A welding gun's hoses must be held beside a robot's tool flange and turn with it. Your part sits on the flange adapter and carries the clamp of the hose holder's post. Sizes are in mm from the flange's axis.

The adapter has a collar 192 across with a nose of 160 that stands 17 out of it. The gun, also 160 across there, bolts to the nose. Four M8 threads in the collar lie on a 176 circle, 15° either side of the line through the clamps.

The clamp is 72 long and 76 wide, with four M8 screws at ±22 along and ±26 across. Installers want to fit it at 140 on one side or 184 on the other. The hose pulls with up to 470 N, parallel to the axis, at 273 out on the 140 side. Expect spatter. 1,000 pieces a year.

Everything it touches is flat and in one plane, so this is a flat plate, laser-cut from S355 and zinc-plated. At 10 mm it fits under the gun, whose face lies 17 above the collar.

A 160.5 hole slips over the nose and centres the plate, so the four screws only clamp. Round it the plate is 188 wide, just less than the collar, but its four rounded shoulders stand up to 12 out past the collar's edge. The screw holes come within 3.25 of the big hole, but the collar backs them there.

From this ring two lugs, 76 wide like the clamp, reach out to 176 and 220. Each has the full set of four 9 mm holes, so the post can stand on either. Generous radii lead the lugs into the ring.

The pull bends a lug most just outside the collar, and the longer lug more, as the same post holds the hose 44 further out there, at 317: 470 x (317 - 104) = 100 N m on 76 x 10 of steel, or 79 MPa. That leaves a good margin for jerks.

The model, in build123d:

```python
"""Hose mast."""

import math
from collections import namedtuple
from build123d import *

CLEAR = {3: 3.4, 4: 4.5, 5: 5.5, 6: 6.6, 8: 9, 10: 11, 12: 13.5, 16: 17.5, 20: 24}
BEND_K = 0.43


def polar(r, degrees, x=0, y=0):
    return x + r * math.cos(math.radians(degrees)), y + r * math.sin(math.radians(degrees))


def four(x, y):
    return [(x, y), (-x, y), (-x, -y), (x, -y)]


def spot(place, x=0, y=0, z=0):
    return (place * Pos(x, y, z)).position


def heading(place, x=0, y=0, z=0):
    return (spot(place, x, y, z) - spot(place)).normalized()


FLOOR = Location()


def corner_arcs(corners, z=0):
    """For each corner (x, y) or (x, y, radius): its point, or the three points of its arc."""
    points, ends = [Vector(c[0], c[1], z) for c in corners], []
    for k, (corner, p) in enumerate(zip(corners, points)):
        if len(corner) < 3 or not corner[2]:
            ends.append((p,))
            continue
        a, b = (points[k - 1] - p).normalized(), (points[(k + 1) % len(points)] - p).normalized()
        half, r = math.acos(a.dot(b)) / 2, corner[2]
        ends.append((p + a * (r / math.tan(half)), p + (a + b).normalized() * (r / math.sin(half) - r), p + b * (r / math.tan(half))))
    return ends


def contour(corners, z=0):
    """A closed wire through the corners."""
    ends = corner_arcs(corners, z)
    edges = []
    for here, ahead in zip(ends, ends[1:] + ends[:1]):
        if len(here) == 3:
            edges.append(Edge.make_three_point_arc(*here))
        if (ahead[0] - here[-1]).length > 1e-6:
            edges.append(Edge.make_line(here[-1], ahead[0]))
    return Wire(edges)


def outline(corners, z=0, place=FLOOR):
    return Face(contour(corners, z)).moved(place)


def box_corners(x0, x1, y0, y1, r=0):
    return [(x0, y0, r), (x1, y0, r), (x1, y1, r), (x0, y1, r)]


def both_sides(side):
    """The corners of an outline that is symmetric about X."""
    return [(x, -y, *r) for x, y, *r in side] + side[::-1]


Sheet = namedtuple("Sheet", "t corners holes windows folds taps", defaults=((), (), (), ()))


def bend_radius(sheet):
    return 1.5 * sheet.t


def bend_zones(sheet):
    """For each fold: where it starts in the flat, its allowance, its angle, and the length that the folds so far save."""
    saved, zones = 0, []
    for x, angle in sheet.folds:
        turn = math.radians(abs(angle))
        setback = (bend_radius(sheet) + sheet.t * (angle > 0)) * math.tan(turn / 2)
        allowance = turn * (bend_radius(sheet) + BEND_K * sheet.t)
        start = x - saved - setback
        saved += 2 * setback - allowance
        zones.append((start, allowance, angle, saved))
    return zones


def unfolded(sheet, points):
    return [(x - max([0] + [zone[3] for fold, zone in zip(sheet.folds, bend_zones(sheet)) if x > fold[0]]), *rest) for x, *rest in points]


def blank(sheet, tapped=True):
    """The flat pattern."""
    rounds = [Wire.make_circle(d / 2, Plane((x, y, 0))) for d, points in [*sheet.holes, *(sheet.taps if tapped else ())] for x, y in unfolded(sheet, points)]
    return Face(contour(unfolded(sheet, sheet.corners)), rounds + [contour(unfolded(sheet, w)) for w in sheet.windows])


def bend_axis(sheet, start, angle):
    return Axis((start, 0, bend_radius(sheet) + sheet.t), (0, -1, 0)) if angle > 0 else Axis((start, 0, -bend_radius(sheet)), (0, 1, 0))


def legs(sheet):
    """For each flat leg: from and to in the flat, and where folding takes it."""
    place, x = Location(), -2000
    for start, allowance, angle, _ in bend_zones(sheet):
        yield x, start, place
        centre = bend_axis(sheet, start, angle).position
        place, x = place * Pos(centre) * Rot(0, -angle, 0) * Pos(-centre) * Pos(-allowance, 0, 0), start + allowance
    yield x, 2000, place


FLANGE_D = 160
MAST_HOLES = four(*polar(88, 15))
JAW_L = 72
JAW_W = 76
JAW_HOLES = four(22, 26)
MAST_SEATS = (140, -184)
MAST_SIDE = [(MAST_SEATS[1] - JAW_L / 2, JAW_W / 2, 10), (-104, JAW_W / 2, 30), (-62, 94, 45), (62, 94, 45), (104, JAW_W / 2, 30), (MAST_SEATS[0] + JAW_L / 2, JAW_W / 2, 10)]
HOSE_MAST = Sheet(10, both_sides(MAST_SIDE), [(FLANGE_D + 0.5, [(0, 0)]), (CLEAR[8], MAST_HOLES + [(seat + x, y) for seat in MAST_SEATS for x, y in JAW_HOLES])])
sheet = HOSE_MAST

flat, zones = blank(sheet), bend_zones(sheet)
with BuildPart() as part:
    for k, (x0, x1, place) in enumerate(legs(sheet)):
        leg = (flat & outline(box_corners(x0, x1, -2000, 2000))).faces()[0]
        extrude(leg.moved(place), sheet.t, dir=heading(place, z=1))
        if k < len(zones):
            edge = leg.edges().sort_by(Axis.X)[-1]
            add(Solid.revolve(Face.extrude(edge, (0, 0, sheet.t)), abs(zones[k][2]), bend_axis(sheet, x1, zones[k][2])).moved(place))

result = part.part
```
